This lid shuts a resin-filled polypropylene leak sensor for good, to IP66 and UL 94 V-0. Heights are from the mounting floor; x = 0 is the centre of the nose.

- **Cup:** rim at 10, 19 mm wide with a round nose to x = 14, then 10.5 wide to x = 22.4. Its tongue is 1.3 high and 0.7 thick, 0.8 inside the outline.
- **Resin:** cured, level at 10.3.
- **Lamps:** at (-4, 0) and (0.4, 0), tops at 11.1, each 2.7 long in x and 4.1 in y.
- **Trimmer:** at (9, -4.9), rotor 3 across. Its rubber sleeve, 5.7 square, ends at 11.9 and wants 0.4 of squeeze.
- **Label:** 0.2 thick, 1.1 inside the outline, ending at x = 12.9. Under it lies a window film, 10 x 5.6 x 0.1, centred at x = -1.8. Both must end up flush.

A hand may press on top with 100 N. Nothing may stand above 14. We make 20,000 a year.

To weld to the cup it has to be polypropylene too, in a V-0 grade, injection moulded with a straight pull. The sleeve's squeeze puts the ceiling at 11.5, and a 1 mm plate brings the top to 12.5.

For the weld, the skirt is moulded 0.25 mm tighter than the tongue on each side, above a short lead-in. That plastic melts as the cover is driven home.

A 1 mm plate should not carry a hand across the case alone, so three ribs, 0.6 mm wide, reach down to the resin, clear of the lamps and the sleeve. If the shortest, 6 mm long, bears alone, 100 N makes 28 MPa. They are moulded with a ridge that the weld melts down to the resin's actual level.

The recesses are 0.2 deep for the label and 0.3 for the window, with play all round. The lamp holes are 2.6 mm. The trimmer's hole is 3.8, wide enough for a screwdriver on the rotor but inside the sleeve's rim.

The part in CadQuery (millimetres):

```python
"""Cover. As welded, or as it leaves the mould."""

import cadquery as cq

WIDTH, BODY_END, CORNER_R = 19, 14, 0.6
BLOCK_W, BLOCK_END = 10.5, 22.4
SEAM_Z = 10
TOP_Z = 12.5
DRAFT = 0.5
EDGE_R = 0.3
WALL = 1.5
SKIRT, TONGUE_H, JOINT_PLAY, JOINT_R = 0.7, 1.3, 0.1, 0.8  # step joint
WELD_LEAD, WELD_BITE = 0.4, 0.25  # shear weld: above a lead-in the skirt is moulded so much tighter than the tongue
PLATE = 1
CEILING_Z = TOP_Z - PLATE
LABEL_MARGIN, LABEL_T, LABEL_R, LABEL_PLAY = 1.1, 0.2, 1, 0.15
LAMPS, LAMP_D = [(-4, 0), (0.4, 0)], 2.6
LAMPS_MIDDLE = ((LAMPS[0][0] + LAMPS[1][0]) / 2, 0)
WINDOW_L, WINDOW_W, WINDOW_R, WINDOW_T = 10, 5.6, 2, 0.1  # tinted film, laminated under the label
TRIMMER_AT, ACCESS_D = (9, -4.9), 3.8
PROPS, PROP_W = [(*LAMPS_MIDDLE, 11), (4, 0, 11), (9, 2.5, 6)], 0.6  # x, y and length of the ribs by which the cover stands on the resin
PROP_TIP = 0.6  # they are moulded with a ridge that the weld melts down to the resin's level
FILL_Z = 10.3  # the resin covers all copper, and leaves the tops of the trimmer and the lamps free


def outline(inset, radius=CORNER_R):
    """The plan of the case, drawn in by inset, without the cable block."""
    half, end = WIDTH / 2 - inset, BODY_END - inset
    wire = (
        cq.Workplane("XY")
        .moveTo(0, half)
        .threePointArc((-half, 0), (0, -half))
        .lineTo(end, -half)
        .lineTo(end, half)
        .close()
        .val()
    )
    return cq.Sketch().face(wire).reset().vertices(">X").fillet(radius).reset()


def block_outline(inset, radius=CORNER_R):
    """The plan of the cable block, drawn in by inset and reaching into the case."""
    end = BLOCK_END - inset
    return (
        cq.Sketch()
        .push([(end / 2, 0)])
        .rect(end, BLOCK_W - 2 * inset)
        .reset()
        .vertices(">X")
        .fillet(radius)
        .reset()
    )


def drafted(inset, start, end, angle=DRAFT, radius=CORNER_R):
    """The case with its cable block, drawn in by inset at height start, extruded to height end and narrowing on the way."""
    base = cq.Workplane("XY", origin=(0, 0, start))
    body = base.placeSketch(outline(inset, radius)).extrude(end - start, taper=angle)
    block = base.placeSketch(block_outline(inset, radius)).extrude(end - start, taper=angle)
    return body.union(block)


def cover_room(moulded=False):
    """The hollow of the cover. Its skirt is moulded tight, and melts along the tongue as the weld drives it home."""
    tongue = SKIRT + JOINT_PLAY
    if moulded:
        step = JOINT_PLAY + WELD_BITE
        return (
            drafted(SKIRT, SEAM_Z, SEAM_Z + WELD_LEAD + step, radius=JOINT_R)
            .faces(">Z").edges().chamfer(step)
            .union(drafted(tongue + WELD_BITE, SEAM_Z, CEILING_Z, radius=JOINT_R))
        )
    return (
        drafted(tongue, SEAM_Z, SEAM_Z + TONGUE_H, radius=JOINT_R)
        .union(drafted(WALL, CEILING_Z, SEAM_Z))
    )


def window_outline(play=0):
    return (
        cq.Sketch()
        .push([LAMPS_MIDDLE])
        .rect(WINDOW_L + 2 * play, WINDOW_W + 2 * play)
        .reset()
        .vertices()
        .fillet(WINDOW_R + play)
        .reset()
    )


moulded = False

cover = (
    drafted(0, SEAM_Z, TOP_Z, 2 * DRAFT)
    .faces(">Z").edges().fillet(EDGE_R)
    .cut(cover_room(moulded))
)
for plan, depth in ((outline(LABEL_MARGIN - LABEL_PLAY, LABEL_R + LABEL_PLAY), LABEL_T), (window_outline(2 * LABEL_PLAY), LABEL_T + WINDOW_T)):
    cover = cover.cut(cq.Workplane("XY", origin=(0, 0, TOP_Z)).placeSketch(plan).extrude(-depth))
for places, d in ((LAMPS, LAMP_D), ([TRIMMER_AT], ACCESS_D)):
    cover = cover.cut(
        cq.Workplane("XY", origin=(0, 0, SEAM_Z)).pushPoints(places).circle(d / 2).extrude(TOP_Z - SEAM_Z)
    )
half, tip = PROP_W / 2, PROP_TIP / 2 if moulded else 0
for x, y, length in PROPS:
    cover = cover.union(
        cq.Workplane("XZ", origin=(0, y, 0))
        .polyline([(x - half, CEILING_Z), (x - half, FILL_Z + tip), (x, FILL_Z - tip), (x + half, FILL_Z + tip), (x + half, CEILING_Z)])
        .close()
        .extrude(length / 2, both=True)
    )

result = cover
```
